Structural link between the shoulder and elbow of a 5 kg robot arm; 200 a year.

- Datum: shoulder axis, and the arm's middle plane (x = 0) square to it.
- Shoulder drive: output face at x = +35, looking toward +x, with a Ø32 pilot and twelve M4 on Ø77. Its Ø110 gear lies between there and the fixed shoulder's face at x = −13. The M4 stand every 22.5° from +z, the way to the elbow, but for 67.5° and 112.5° on either side. A Ø3 dowel stands out 4 mm on the same circle, at 11.25° from +z toward −y.
- Elbow axis: parallel, 400 mm away.
- Elbow drive: seats at x = −47, facing +x. It needs a Ø89 pilot and ten M4 on Ø102. Brake and board, Ø84, reach back to x = −121 and enter from the +x side. The board's mated plugs reach x = −139. The gear, Ø110, lies on the +x side of the seat. The M4 stand every 30° from +z, but for 90° on either side, where the ends of two of the drive's own screws stand out 3 mm behind the seat. A Ø3 dowel stands out 4 mm there on the same circle, at 45° from +z toward −y.
- The next link's face is at x = −31.
- Peak torque 200 N m at either axis.
- A 7 mm lead runs inside from drive to drive.
- Screws and plugs at both ends must be reachable after assembly.
- Indoors, splashes; low mass matters.

The link is driven from a face on the +x side and carries the elbow drive on the −x side, so it is a hollow S that crosses from one to the other. A curved closed tube with room for a lead calls for a core, and 200 a year suits sand casting in A356. The joint faces, bores and cap faces are then milled.

The wall is 4.5 mm, but only about 2.5 mm round the two Ø111 bores. At the narrowest closed section, about 63 × 87 mm, 200 N m gives about 11 MPa, so strength leaves ample room.

At the shoulder a Ø111 recess takes the gear, and a bulkhead 7 mm thick under the screw heads takes the output. At the elbow a Ø111 counterbore, 15 mm deep, sinks the gear into the link. Behind it the cast lugs are bored to Ø87, which leaves brake and board 1.5 mm all round.

Each end opens under a slanted plane, with a ledge and four M3 threads for a cover. The lower opening admits the driver for the output screws, the upper one gives access to the board. Neither reaches the elbow drive's ten screws: they lie under the next link, which must come off first. So as drawn the need for reachable screws is missed there. To meet it, the next link's bulkhead must get two Ø8 holes on Ø102, 45° to either side of the way to the forearm, each closed with a rubber plug. A driver then reaches every screw through that link's own opening, with the elbow turned by up to 135° either way.

The part in CadQuery (millimetres):

```python
"""Upper arm."""

import math
import cadquery as cq

UPPER_ARM = 400
SEAM = 1
J2_FACE = -13
J3_FACE = -32
J3_SINK = 15
UPPER_ARM_ROWS = (
    (-18, -58, -18, 58, 58, 0), (-3, -58, -12, 58, 58, 0), (23, -58, -8, 59, 58, 0), (58, -59, -5, 62, 59, 2),
    (93, -31, -1, 67, 60, 7), (108, 17, 2, 75, 56, 14), (102, 70, 5, 89, 50, 16), (83, 127, 5, 112, 45, 10),
    (45, 184, -15, 146, 42, 0), (-1, 236, -56, 193, 41, -10), (-50, 278, -100, 243, 43, -10), (-64, 314, -129, 295, 49, 0),
    (-63, 332, -151, 349, 55, 0), (-57, 339, -162, 402, 58, 0), (-50, 341, -149, 448, 58, 0), (-43, 342, -108, 463, 59, 0),
    (-38, 342, -66, 459, 58, 0), (-33, 342, -40, 458, 58, 0), (-26, 342, -26, 458, 58, 0))
WALL = 4.5
CAP_SCREW_IN = 9.5
LEDGE_WIDTH, LEDGE_DEPTH, LUG = 7, 11, 10  # round a cap's mouth
LEAD = 0.5
FLANGE, GEAR_FOOT, OUTPUT_THICK = 4, 8, 8
WAY_PLAY = 1.5
WAY_DEPTH = 66
RING_DEPTH = 15
SPOT_STOCK = 1.5
DOWEL_HOLE = 3.1
DOWEL_LENGTH = 8
GEAR_KEEPERS = (90, 270)
PITCH = {3: 0.5, 4: 0.7}
CLEAR = {3: 3.4, 4: 4.5}
SEAT = {3: 6.5, 4: 8}
TAP_DRILL = {3: 2.5, 4: 3.3}
DRILL_POINT = math.tan(math.radians(20))  # of a 140 degree drill, for each mm of radius

# The joint cartridge, size 25. z = 0 is the face that it is screwed to, and +z is the output side.
LENGTH = 32
SCREW = 4
CIRCLE, COUNT = 102, 12
OUT_CIRCLE, OUT_COUNT = 77, 16
RECESS = 111  # for the gear, in a link
BULKHEAD = 7  # of the link that it drives
KEEPERS = (67.5, 112.5, 247.5, 292.5)  # angles of the output screws that hold only the flange, where a cap's lugs hide them
HOUSING = 89
TUBE = 20
BOARD = 84
OUT = GEAR_FOOT + LENGTH + OUTPUT_THICK
PILOT = TUBE + 12

J2_SEAT = cq.Plane((J2_FACE, 0, 0), (0, 0, 1), (1, 0, 0))
J3_SEAT = cq.Plane((J3_FACE - J3_SINK, 0, UPPER_ARM), (0, 0, 1), (1, 0, 0))


def polar(r, angle):
    return r * math.cos(math.radians(angle)), r * math.sin(math.radians(angle))


def cap_plane(at, facing, tip):
    """The plane that parts a cap from its link, with x toward the cap's tip."""
    x, z = polar(1, facing)
    side = 1 if x * tip > 0 else -1
    return cq.Plane((at[0], 0, at[1]), (-z * side, 0, x * side), (x, 0, z))


# each cap's plane, and the stations of its two pairs of screws
CAPS = ((cap_plane((67, 0), -8.5, 1), (-20, 72)), (cap_plane((-112, UPPER_ARM), 169, -1), (-30, 52)))


def chamfered(outline):
    """The corners of an outline; a third number at a corner is its chamfer."""
    points = []
    for before, corner, after in zip(outline[-1:] + outline[:-1], outline, outline[1:] + outline[:1]):
        for other in (before, after) if len(corner) == 3 else ():
            part = corner[2] / math.dist(other[:2], corner[:2])
            points.append(tuple(c + (o - c) * part for c, o in zip(corner[:2], other[:2])))
        points += [corner] * (len(corner) == 2)
    return points


def turned(outline, plane=cq.Plane.XY()):
    """Revolved about the plane's z, from corners (diameter, z)."""
    section = [(d / 2, z) for d, z in chamfered(outline)]
    solid = cq.Workplane("XZ").polyline(section).close().revolve(360, (0, 0, 0), (0, 1, 0)).val()
    return solid.moved(cq.Location(plane))


def ring(bore, outside, z0, z1):
    return [(bore, z0), (outside, z0), (outside, z1), (bore, z1)]


def holes(plane, spots, z, d, depth, tap=False, blind=False, way=-1):
    """A pattern of holes that enter at height z and run down, or up if way is 1."""
    steps = [(0, -0.01), (d, -0.01), (d, depth)]
    if tap:
        deep = depth + 2 * PITCH[d]
        d = TAP_DRILL[d]
        steps += [(d, depth), (d, deep)]
        depth = deep
    steps.append((0, depth + blind * d / 2 * DRILL_POINT))
    tool = turned([(across, z + way * along) for across, along in steps])
    return cq.Workplane(plane).pushPoints(spots).eachpoint(lambda loc: tool.moved(loc), True)


def fair(rows, k):
    """The row at place k along the cubic B-spline that the rows span."""
    i = min(int(k), len(rows) - 2)
    t = k - i
    rows = [[2 * a - b for a, b in zip(rows[0], rows[1])], *rows, [2 * a - b for a, b in zip(rows[-1], rows[-2])]]
    weights = ((1 - t) ** 3, 3 * t**3 - 6 * t * t + 4, -3 * t**3 + 3 * t * t + 3 * t + 1, t**3)
    return [sum(w * v for w, v in zip(weights, column)) / 6 for column in zip(*rows[i:i + 4])]


def pipe_section(rows, k, wall):
    """Half of the section at place k, a wall's thickness inside the skin."""
    row, behind, ahead = (fair(rows, min(max(k + step, 0), len(rows) - 1)) for step in (0, -0.05, 0.05))
    ends = [cq.Vector(row[i], 0, row[i + 1]) for i in (0, 2)]
    inward = [cq.Vector(ahead[i + 1] - behind[i + 1], 0, behind[i] - ahead[i]).normalized() for i in (0, 2)]
    hand = math.copysign(1, inward[0].dot(ends[1] - ends[0]))
    first, second = ends[0] + inward[0] * (wall * hand), ends[1] - inward[1] * (wall * hand)
    middle, reach = (first + second) * 0.5, (first - second) * 0.5
    half, full = row[4] - wall, row[5] / 100
    points = [middle + reach * c + cq.Vector(0, half * s * (1 + full * c), 0) for c, s in (polar(1, 18 * j) for j in range(11))]
    ways = [cq.Vector(0, half * way * (1 + full * way) * math.pi / 10, 0) for way in (1, -1)]
    return cq.Edge.makeSpline(points, tangents=ways, parameters=list(range(11)), scale=False)


def skin(rows, wall=0.0):
    """A link's outer body with its caps, or with a wall the room inside it: half is lofted, and mirrored."""
    sections = [pipe_section(rows, k / 3, wall) for k in range(3 * len(rows) - 2)]
    wires = [cq.Wire.assembleEdges([section, cq.Edge.makeLine(section.endPoint(), section.startPoint())]) for section in sections]
    # the curved side is larger than the flat one on the plane of symmetry
    side = max(cq.Solid.makeLoft(wires).Faces(), key=lambda face: face.Area())
    ends = [cq.Face.makeFromWires(cq.Wire.assembleEdges([end, end.mirror("XZ")])) for end in (sections[0], sections[-1])]
    return cq.Solid.makeSolid(cq.Shell.makeShell([side, side.mirror("XZ"), *ends])).fix()


def slab(plane, z0, z1, across=260):
    return cq.Workplane(plane).workplane(offset=z0).box(across, across, z1 - z0, centered=(True, True, False))


def rim(body, plane):
    """Points round the line where the cap's plane meets the skin, in that plane, each with its inward normal."""
    crown = cq.Workplane(obj=plane.toLocalCoords(body)).intersect(slab(cq.Plane.XY(), 0, 90))
    edge = crown.faces("<Z").edges(">Y").val()
    half = [(edge.positionAt(k / 20), edge.tangentAt(k / 20)) for k in range(21)]
    hand = math.copysign(1, half[-1][0].x - half[0][0].x)
    half = [(cq.Vector(p.x, p.y, 0), cq.Vector(t.y * hand, -t.x * hand, 0)) for p, t in half]
    return half + [(cq.Vector(p.x, -p.y, 0), cq.Vector(n.x, -n.y, 0)) for p, n in half[-2:0:-1]]


def cap_screws(line, stations):
    line = [p + n * CAP_SCREW_IN for p, n in line[:21]]
    half = [(x, round(a.y + (b.y - a.y) * (x - a.x) / (b.x - a.x), 1)) for x in stations for a, b in zip(line, line[1:]) if (a.x - x) * (b.x - x) <= 0]
    return [(x, y * side) for x, y in half for side in (1, -1)]


def mouth(plane, line, screws):
    """The opening under a cap, with a lug for each screw."""
    inside = cq.Wire.assembleEdges([cq.Edge.makeSpline([p + n * LEDGE_WIDTH for p, n in line], periodic=True)])
    opening = cq.Sketch().face(inside).push(screws).circle(LUG / 2, mode="s").reset().clean()
    return cq.Workplane(plane).workplane(offset=5).placeSketch(opening).extrude(-LEDGE_DEPTH - 5)


outer = skin(UPPER_ARM_ROWS)
rims = [rim(outer, plane) for plane, stations in CAPS]
screws = [cap_screws(line, stations) for line, (plane, stations) in zip(rims, CAPS)]

# The room as cast: the inner loft less the rings at the joints and the ledges under the caps.
room = cq.Workplane(obj=skin(UPPER_ARM_ROWS, WALL))
for plane, stations in CAPS:
    room = room.cut(slab(plane, -LEDGE_DEPTH, 80))
room = room.cut(turned(ring(0, 120, -10, OUT + BULKHEAD + SPOT_STOCK), J2_SEAT))
room = room.cut(turned(ring(0, 120, -RING_DEPTH, J3_SINK + 10), J3_SEAT))
room = cq.Workplane(obj=max(room.solids().vals(), key=lambda solid: solid.Volume()))
for (plane, stations), line, spots in zip(CAPS, rims, screws):
    room = room.union(mouth(plane, line, spots))

# The link: its skin, less its caps and its room.
arm = cq.Workplane(obj=outer)
for plane, stations in CAPS:
    arm = arm.cut(slab(plane, 0, 90))
arm = arm.cut(room)
for (plane, stations), spots in zip(CAPS, screws):
    arm = arm.cut(holes(plane, spots, 0, 3, 8.5, tap=True, blind=True))

# The recess that takes a gear, and the pilot bore in the bulkhead behind it.
thick = BULKHEAD + SPOT_STOCK + 1
end = OUT + thick
arm = arm.cut(turned([(0, SEAM - 8), (124, SEAM - 8), (124, SEAM), (RECESS, SEAM, LEAD), (RECESS, OUT),
                      (PILOT, OUT, LEAD), (PILOT, end), (0, end)], J2_SEAT))
output_screws = [polar(OUT_CIRCLE / 2, k * 360 / OUT_COUNT) for k in range(OUT_COUNT) if k * 360 / OUT_COUNT not in KEEPERS]
output_dowel = polar(OUT_CIRCLE / 2, 180 / OUT_COUNT)
arm = arm.cut(holes(J2_SEAT, output_screws, OUT, CLEAR[SCREW], thick, way=1))
# In a casting the dowel's hole is blind, and stays under the screws' seats.
arm = arm.cut(holes(J2_SEAT, [output_dowel], OUT, DOWEL_HOLE, DOWEL_LENGTH / 2 + 0.5, blind=True, way=1))
arm = arm.cut(holes(J2_SEAT, output_screws, end, SEAT[SCREW], SPOT_STOCK + 1))

# The seat of a cartridge: its end face, a counterbore for its gear, and the pilot bore for its motor.
arm = arm.cut(turned([(0, -RING_DEPTH - 1), (HOUSING, -RING_DEPTH - 1), (HOUSING, 0, LEAD), (RECESS, 0), (RECESS, J3_SINK),
                      (132, J3_SINK), (132, J3_SINK + 8), (0, J3_SINK + 8)], J3_SEAT))
# Bored through the cast lugs under a cap, so that brake and board pass them.
arm = arm.cut(turned(ring(0, BOARD + 2 * WAY_PLAY, -WAY_DEPTH, -RING_DEPTH), J3_SEAT))
# Two of the gear's screws end in the motor housing, and hold the cartridge together.
gear_keepers = [polar(CIRCLE / 2, a) for a in GEAR_KEEPERS]
gear_screws = [polar(CIRCLE / 2, a) for a in range(0, 360, 360 // COUNT) if a not in GEAR_KEEPERS]
gear_dowel = polar(CIRCLE / 2, 1.5 * 360 / COUNT)
arm = arm.cut(holes(J3_SEAT, gear_screws, 0, SCREW, 2 * SCREW + 2, tap=True, blind=True))
arm = arm.cut(holes(J3_SEAT, gear_keepers, 0, CLEAR[SCREW], FLANGE, blind=True))
arm = arm.cut(holes(J3_SEAT, [gear_dowel], 0, DOWEL_HOLE, DOWEL_LENGTH - FLANGE + 1, blind=True))

result = arm
```
